- Turns a wiper-type gearmotor's rotation into the stroke of a push rod, for a figure's head and arms.
- Datum: the seat plane on the motor's shaft. There the shaft is a knurled cone, 11 diameter, tapering 1:3. Beyond the cone an M8 stud ends 18 mm above the seat.
- The rod's M8 bolt must circle at 15 mm radius. The rod end stands on a 10 mm spacer on the crank's outer face. Its shank, 12.5 in diameter, has its axis 16 mm above that face and passes over the motor's shaft.
- Torque: 6 N m rated, 20 at stall, one way, 15 turns a minute.
- 60 a year, outdoors under a skin.

The shank's underside passes only 9.75 mm above the crank, right over the shaft. A lock nut on a washer, 10.8 mm high together, would hit it. So I sink them in a recess 3.5 mm deep and 16.5 wide; the nut then ends 7.3 mm up.

The crank is 9.53 mm mild steel plate, laser-cut, then bored 1:3 from 11 mm so that the nut draws it onto the knurl. Six millimetres remain under the recess. Counting only those, 20 N m bends the section through the bore with about 27 MPa. With that thickness the stud stands 8.5 mm proud, still 1.25 mm below the shank.

The outline tapers from a 14 mm radius round the shaft to 12 mm round the tapped M8 hole. The thinnest wall, between recess and thread, is 2.75 mm; a wider recess would thin it further. The grip of the cone at stall is still to be tested.

The model, in build123d:

```python
"""Wiper crank."""

import math
from typing import NamedTuple
from build123d import *

THIN = 4.76
THICKER = 9.53
LUG_R = 14


class RodEnd(NamedTuple):
    """A bought female rod end, bolted on a spacer so that its rod passes over the crank's shaft."""

    d: int  # bore of the ball, bolt, and thread of the rod
    ball: tuple  # diameter, width
    eye: tuple  # diameter, width
    reach: float  # from the ball's centre to the end of the shank
    shank: tuple  # diameter, length of its thread
    hexagon: tuple  # across flats, length
    engaged: float  # of the rod; half a turn sets the link's length
    jam_nut: float
    spacer: tuple  # diameter, length
    nose: float  # radius of a crank or lever round the bolt

    @property
    def rise(self):
        return self.spacer[1] + self.ball[1] / 2


M8_END = RodEnd(8, (15.88, 12), (22, 9), 36, (12.5, 16), (14, 5), 13, 4, (13, 10), 12)
PIN_D, CRANK_NOSE = M8_END.d, M8_END.nose


class Gearmotor(NamedTuple):
    """A bought worm gearmotor. In its own frame the mounting face is z = 0, the shaft points to +z and the motor to +x.
    The crank below is drawn with its seat on that shaft at z = 0."""

    shaft: float
    key: tuple  # width, and reach from the axis; a wiper shaft has a cone instead
    screw: int
    screws: int
    circle: float
    plate: float  # that it is screwed to
    seat: float  # of the crank, above the mounting face
    crank: float  # thickness
    case: tuple  # radius round the wheel, depth
    worm: float  # offset of the motor's axis along y
    motor: tuple  # diameter, and its two ends along x
    spigot: float = 0  # centres a worm box in its plate
    end_bolt: int = 0  # holds the crank on a keyed shaft


WIPER = Gearmotor(10, (), 6, 3, 50.8, THIN, 11, THICKER, (41, 50), 32, (60, 50, 152))
CONE_D = 11
CONE_TAPER = 1 / 3
NUT_RECESS = (16.5, 3.5)
WIPER_THROW = 15
STANDING, HANGING = (Align.CENTER, Align.CENTER, Align.MIN), (Align.CENTER, Align.CENTER, Align.MAX)


def mirrored(point):
    return Vector(point.X, -point.Y, point.Z)


def crank_outline(boss, throw, tip=CRANK_NOSE):
    lean = math.asin((boss - tip) / throw)
    big, small = (Vector(x - r * math.sin(lean), r * math.cos(lean)) for x, r in ((0, boss), (-throw, tip)))
    with BuildSketch() as outline:
        with BuildLine():
            ThreePointArc(mirrored(big), (boss, 0), big)
            Line(big, small)
            ThreePointArc(small, (-throw - tip, 0), mirrored(small))
            Line(mirrored(small), mirrored(big))
        make_face()
    return outline.sketch


throw = WIPER_THROW

with BuildPart() as crank:
    extrude(crank_outline(LUG_R, throw), amount=WIPER.crank)
    Cone(CONE_D / 2, (CONE_D - CONE_TAPER * WIPER.crank) / 2, WIPER.crank, align=STANDING, mode=Mode.SUBTRACT)  # bored 1:3, for the wiper's shaft
    with Locations((0, 0, WIPER.crank)):
        Cylinder(NUT_RECESS[0] / 2, NUT_RECESS[1], align=HANGING, mode=Mode.SUBTRACT)
    with Locations((-throw, 0)):
        Hole(PIN_D / 2)  # tapped M8

result = crank.part
```
